In the largest joint drive of a stage robot, the motor's rotor must run on two ball bearings and turn a sun gear, at up to 4,200 rpm and 6 N m peak, in a housing that gets hot. Measured rearward from the front face of the front bearing, the bearings (20 × 27 × 4 mm) lie at 0 to 4 and 20.7 to 24.7 mm, the steel magnet ring (51 mm bore, 58 mm outside) at 5.2 to 19.2 mm, and an encoder ring magnet of 20.06 mm bore at 26 to 27.3 mm. The steel sun gear's 14.96 mm shank enters from the front, with its shoulder 0.8 mm ahead of that face and its end at 9.2 mm, a 12 mm cable tube that turns at output speed passes through the middle, and 450 are needed a year.

Everything here is round, so the shaft is turned from 7075 bar, 28.1 mm long with a 15 mm bore. The bore takes the sun gear's shank and leaves 1.5 mm round the cable tube.

Steel pressed into hot aluminium works loose, so the gear is bonded: 6 N m at 7.5 mm radius is 800 N over 471 mm², or 1.7 N/mm². The magnet ring is bonded too, on a 50.94 mm hub that leaves 0.06 mm on the diameter for adhesive. A 53 mm collar, 0.8 mm thick, sets its position.

The journals are 20.01 mm, for a light press. The front bearing sits against a 22 mm shoulder. The rear shoulder stops 0.2 mm short of its bearing, so that length tolerances can't squeeze the balls. The thinnest wall, 2.5 mm at the journals, sees only about 6 N/mm² in torsion.

The part in FreeCAD (millimetres):

```python
"""Large rotor shaft. The front bearing's front face is at z = -35.3, and rearward is -Z."""

import FreeCAD as App
import Part
from FreeCAD import Vector

PRESS = 0.02
BOND = 0.06
LEAD = 0.4  # lead-in chamfer
RUN = 0.5  # between faces that turn on each other

SHIELD = 1.5
SPIGOT = 1
LIP = 0.8
ROTOR_BEARING_WIDTH = 4  # 67 series

# Large drive
nose, cap, gear, wall = 6.5, 2, 18, 3
rollers, stator, rotor = (50, 66, 8), (59, 76, 19), (51, 58, 14)
bearing, shank = (20, 27), 15

# The output face is z = 0, and the drive lies below it.
cap_z = -nose
front_z = cap_z - cap
gear_z = front_z - rollers[2]
wall_z = gear_z - gear
motor_z = wall_z - wall
stator_z = motor_z - RUN
back_z = stator_z - stator[2] - RUN - SPIGOT
cover_z = back_z - SHIELD
magnet_z = stator_z - (stator[2] - rotor[2]) / 2
bearing_z = (wall_z - LIP - ROTOR_BEARING_WIDTH, cover_z)


def chamfered(profile):
    """The corners of a turned profile that is given as (diameter, z), with a chamfer where a third number stands."""
    corners, out = [Vector(c[0] / 2, 0, c[1]) for c in profile], []
    for k, (c, given) in enumerate(zip(corners, profile)):
        beside = (corners[k - 1], corners[(k + 1) % len(corners)])
        out += [c + (n - c).normalize() * given[2] for n in beside] if len(given) > 2 else [c]
    return out


def turned(profile):
    corners = chamfered(profile)
    face = Part.Face(Part.makePolygon(corners + [corners[0]]))
    return face.revolve(Vector(0, 0, 0), Vector(0, 0, 1), 360)


journal, shoulder, hub = bearing[0] + PRESS / 2, bearing[0] + 2, rotor[0] - BOND
front = bearing_z[0]
rear = bearing_z[1] + ROTOR_BEARING_WIDTH + 0.2  # the rear shoulder stands clear, so that no tolerance loads the balls
end = magnet_z - rotor[2]

shaft_profile = [
    (shank, wall_z, 0.3),
    (journal, wall_z, 0.3),
    (journal, front),
    (shoulder, front),
    (shoulder, magnet_z + LIP),
    (rotor[0] + 2, magnet_z + LIP),
    (rotor[0] + 2, magnet_z),
    (hub, magnet_z),
    (hub, end, LEAD),
    (shoulder, end),
    (shoulder, rear),
    (journal, rear),
    (journal, cover_z - 2.6, 0.3),
    (shank, cover_z - 2.6),
]

result = turned(shaft_profile)
Part.show(result)
```
